A worm shaft hangs in a cartridge from a double-row ball bearing, 40 mm outside, that sits on a ledge in the cartridge's bore. We need the piece that holds the bearing's outer ring down when the worm pushes up, with 4.5 kN at worst and reversing every cycle.

Count heights from the bearing's upper face. The cartridge is 42.5 mm wide up to 3 mm, has an M42 × 1.5 thread from 3 to 11 mm, and is 44 mm wide above. A 28 mm nut turns with the shaft up to 9 mm, and a 40 mm coupling turns from 12 mm upward. The piece goes in and comes out from above, 200 a year.

The cartridge already has a thread above the bearing, so a threaded ring is the shortest way to clamp it. It is turned from C45. Bore, thread and the face toward the bearing are cut in one chucking, so that the face presses evenly all round.

The M42 thread uses the full 8 mm on offer. Below it a 39 mm spigot, 3 mm long, passes through the thread and reaches the bearing. After chamfers it bears between 35 and 38 mm: 4,500 N on 172 mm² is 26 MPa. The 34 mm bore leaves 3 mm round the turning nut. The ring is 11 mm high in all, which keeps it 1 mm below the coupling.

There is no room for a hexagon. A slot 4 mm wide and 3 mm deep across the top takes a tube spanner from above. Thread locker keeps the ring from working loose as the thrust reverses.

CAD program (FreeCAD, mm):

```python
"""Thrust ring. z runs up from the cartridge's top, so the bearing's upper face lies at z = -69."""

import math
import FreeCAD as App
import Part
from FreeCAD import Vector


def steps(z, *runs, edge=0.5, inside=False):
    """Half the outline of a turned piece as (radius, z), from z upward through runs (diameter, end[, chamfer]).
    Ends and shoulders are chamfered; the edges of narrow grooves stay sharp."""
    sign, starts = -1 if inside else 1, [z, *(run[1] for run in runs)]
    size = [-math.inf, *(sign * run[0] / 2 for run in runs), -math.inf]
    groove = [False, *(run[1] - starts[k] <= 3 and size[k + 1] < min(size[k], size[k + 2]) for k, run in enumerate(runs)), False]
    points = []
    for k, (d, end, *own) in enumerate(runs):
        r, c = d / 2, own[0] if own else edge
        low, high = (size[k + 1] - size[n] >= 1.5 * c and not groove[n] for n in (k, k + 2))
        points += [(r - sign * c, starts[k]), (r, starts[k] + c)] if low and c else [(r, starts[k])]
        points += [(r, end - c), (r - sign * c, end)] if high and c else [(r, end)]
    return points


def bore(z, *runs, edge=0.5):
    return steps(z, *runs, edge=edge, inside=True)


THRUST_TOP = -69
COUPLING_Z = -57
CARTRIDGE_BORE = 34
RING_THREAD = 42
RING_THREAD_ENDS = (THRUST_TOP + 3, COUPLING_Z - 1)
RING_SLOT = (4, 3)
THRUST_RING = (steps(THRUST_TOP, (39, RING_THREAD_ENDS[0]), (RING_THREAD, RING_THREAD_ENDS[1], 0.8)), bore(THRUST_TOP, (CARTRIDGE_BORE, RING_THREAD_ENDS[1])))


def section(profile):
    """The half section of a turned piece, in the XZ plane."""
    outside, inside = profile
    points = [Vector(r, 0, z) for r, z in outside + inside[::-1]]
    return Part.Face(Part.makePolygon(points + points[:1]))


ring = section(THRUST_RING).revolve(Vector(0, 0, 0), Vector(0, 0, 1), 360)

# for a slotted tube spanner
width, depth = RING_SLOT
slot = Part.makeBox(2 * RING_THREAD, width, depth, Vector(-RING_THREAD, -width / 2, RING_THREAD_ENDS[1] - depth))
ring = ring.cut(slot)

result = ring
Part.show(result)
```
